Each drone propeller has two folding blades, held between a hub block below and your part on top. I need 1,200 a year.

Measure from the rotor's axis, with x toward the blades. Your part lies flat on the hub block. Four M4 screws on a 31 mm circle, at 45° to x, pass through it into the motor. An M6 bolt at x = ±35 clamps it down on each blade's pivot sleeve. Under it, round each bolt, lies a soft washer 20 mm in diameter that must be fully covered. At this height the hub block ends at x = ±17, and the sleeves, 10 mm in diameter, stand 0.15 mm lower than its top, so that the bolts draw your part down onto the washers.

At 4,500 rpm each blade pulls outward with about 4.1 kN, shared equally by the hub block and your part. The blade's lift, up to 98 N, also tips its root against the washer. The load comes and goes with every flight, in spray mist.

Half of each blade's pull, 2.05 kN, runs through this part from one bolt to the other. A flat strap in line with the blades carries it as plain tension.

It is milled from 3 mm 7075-T6 sheet, holes included, and anodised. A laser would be quicker, but it leaves fine cracks in the melted edge of this alloy, and fatigue starts there. At the blade bolt about 20 × 3 mm of metal remain beside the 6.3 mm hole, so the stress is 34 MPa. The bolt presses on the hole with 2,050 / (6 × 3) = 114 MPa. Both are low for this alloy.

The bolts also bend the strap down by 0.15 mm over the 18 mm from the hub block's edge. If it can tilt on the sleeve, that adds about 1.5 × 71,700 × 3 × 0.15 / 18² = 149 MPa. This stress is steady, but it rises as a tight bolt pulls the strap flat on the sleeve. Fully flat, only 13 mm stay free to bend, and it would be 3 × 71,700 × 3 × 0.15 / 13² = 573 MPa, over the yield point of about 500 MPa.

So the hub block's top must be milled 0.15 mm lower, level with the sleeves to within 0.03 mm. The strap then lies flat on both and still presses on the washers, and at most 573 × 0.03 / 0.15 = 115 MPa of bending is left. Even so, the room for fatigue isn't proven, and the strap has to be tested with its bolts fully tightened.

The strap is 94 mm long, so it reaches 12 mm past each bolt and covers the washer. It is 32 mm wide at the hub screws and narrows to the rounded ends.

The blade's lift bends the ends upward. The pivot sleeve and the hub block share that load in a way I can't work out simply, so it has to be tested.

CAD program (CadQuery, mm):

```python
"""Blade strap."""

import math
import cadquery as cq

BLADE_PIVOT = 35
ROOT_R = 18
HUB_L, HUB_W, STRAP_T, HUB_PCD = 94, 32, 3, 31
HUB_SCREWS = [(HUB_PCD / 2 * math.cos(math.radians(a)), HUB_PCD / 2 * math.sin(math.radians(a))) for a in (45, 135, 225, 315)]
HUB_BLOCK = 2 * (BLADE_PIVOT - ROOT_R) - 0.1

tip = HUB_L / 2
half = [(HUB_BLOCK / 2 + 4, -HUB_W / 2), (tip, -11), (tip, 11), (HUB_BLOCK / 2 + 4, HUB_W / 2)]

result = (
    cq.Workplane("XY")
    .polyline(half + [(-x, -y) for x, y in half])
    .close()
    .extrude(STRAP_T)
    .edges("|Z and (<X or >X)")
    .fillet(9)
    .edges("|Z and (<Y or >Y)")
    .fillet(20)
    .faces(">Z")
    .workplane(origin=(0, 0, STRAP_T))
    .pushPoints(HUB_SCREWS)
    .hole(4.5)
    .faces(">Z")
    .workplane(origin=(0, 0, STRAP_T))
    .pushPoints([(-BLADE_PIVOT, 0), (BLADE_PIVOT, 0)])
    .hole(6.3)
)
```
